Where a metal heat sink passes through the wall of a floating drone's hull, something must keep rain and spray out. The sink's plinth is 38 x 17 mm and stands in a window of 38.6 x 17.6 with 4.3 mm corners; behind the wall the sink has a flange of 52 x 25 with 6 mm corners, and metal stops fix the distance from the wall's outer face to that flange at 4.6 mm. The wall itself is anywhere from 1.6 to 2.4 mm thick, uneven inside, soft enough to bow under a hard seal, and slides about 0.3 mm sideways as it takes up water; we need 600 seals a year.

The space left for the seal is 4.6 mm less the wall, so 2.2 to 3.0 mm. A 3 mm ring would have no squeeze at all behind the thinnest wall. At 4 mm it is squeezed by 1.0 to 1.8 mm, or 25 to 45%, and always seals.

That range calls for soft closed-cell EPDM sponge. At about 0.035 MPa over some 600 mm² it pushes with only 21 N, which the wall can bear without bowing, and it shears easily by the 0.3 mm that the wall slides.

The outline is the flange's, 52 x 25 mm, and the hole is the window's, which leaves a ring 6.7 mm wide at the ends and 3.7 along the sides. No screw passes through it, so the ring is unbroken. It is laser-cut from flat sheet and needs no die.

The model, in CadQuery:

```python
"""Sink gasket. An unbroken ring at its free thickness; wall and flange each press in half of the squeeze."""

import cadquery as cq

SINK_FLANGE, SINK_FLANGE_R, SINK_PLINTH, SINK_R = (52, 25, 2), 6, (38, 17), 4
SINK_PLAY = 0.3
GASKET_T = 4
SINK_WINDOW = (SINK_PLINTH[0] + 2 * SINK_PLAY, SINK_PLINTH[1] + 2 * SINK_PLAY, SINK_R + SINK_PLAY)

window = (
    cq.Workplane("XY")
    .rect(*SINK_WINDOW[:2])
    .extrude(GASKET_T)
    .edges("|Z")
    .fillet(SINK_WINDOW[2])
)

gasket = (
    cq.Workplane("XY")
    .rect(*SINK_FLANGE[:2])
    .extrude(GASKET_T)
    .edges("|Z")
    .fillet(SINK_FLANGE_R)
    .cut(window)
)

result = gasket
```
